- Upright middle member of a TV mount's wall plate. It joins two horizontal steel shelves and carries the lugs that hold the inner ends of the arm pivots.
- Datum: mid-height, and the wall surface.
- Shelves: faces 118 mm above and below the middle.
- Two lugs, 22 mm wide and 3.42 mm thick, lie flat with their inner faces 45.6 mm above and below the middle. They reach from 1 mm off the wall to past the pivot axis, 20 mm off it.
- Arm sleeves, 19 mm across, turn on that axis between lugs and shelves, so stay within 10.5 mm of the wall.
- Load: 1.2 kN at each lug, square to the wall, outward at the upper and inward at the lower. Four times this must not fold it.
- Dry indoor use; 30,000 a year.

The two opposed loads bend the plate between the shelves. Each shelf reacts with 480 N, which makes 34 N m at the lugs.

I make it a flat H, 90 x 236 mm, from 6.35 mm S355 steel. A 30 mm notch at each end lets the lug through and leaves two legs of 30 mm. Their stress is 84 MPa, or 337 at four times the load, just under the yield of 355. In the lugs' 3.42 mm sheet it would be 290 MPa at the working load, and the proof load would fold it.

The notch floors have 4 mm corner radii, which leave a 22 mm flat, just the width of a lug. The lugs are welded there, and the four leg ends are welded to the shelves. The front face lies 9.5 mm from the wall, 1 mm clear of the sleeves.

The flat outline with round corners comes from a compound die in one stroke. It is coated in black powder after welding.

The model, in CadQuery:

```python
"""Spine."""

import cadquery as cq

HEAVY = 3.42
WALL_SLEEVE = 66
PIVOT_FLANGE = 1
SPINE_X = 3.15
SPINE_T = 6.35
SPINE_W = 90
LUG_Z, LUG_W, NOTCH_W = 49, 22, 30
BOLT_Z = LUG_Z + WALL_SLEEVE + 2 * PIVOT_FLANGE
SHELF_Z = BOLT_Z + 1  # the bolt's head slides in the shelf, so this gap needs no fitting
SIDES = (1, -1)

NOTCH_FLOOR = LUG_Z - HEAVY

spine = (
    cq.Workplane("YZ", origin=(SPINE_X, 0, 0))
    .rect(SPINE_W, 2 * SHELF_Z)
    .extrude(SPINE_T)
)
notches = (
    cq.Workplane("YZ", origin=(SPINE_X, 0, 0))
    .pushPoints([(0, side * (NOTCH_FLOOR + SHELF_Z) / 2) for side in SIDES])
    .rect(NOTCH_W, SHELF_Z - NOTCH_FLOOR)
    .extrude(SPINE_T)
)
spine = spine.cut(notches)
spine = spine.edges("|X").filter(lambda e: abs(e.Center().z) > LUG_Z).fillet(3.2)
spine = spine.edges("|X").filter(lambda e: abs(e.Center().z) < LUG_Z).fillet((NOTCH_W - LUG_W) / 2)

result = spine
```
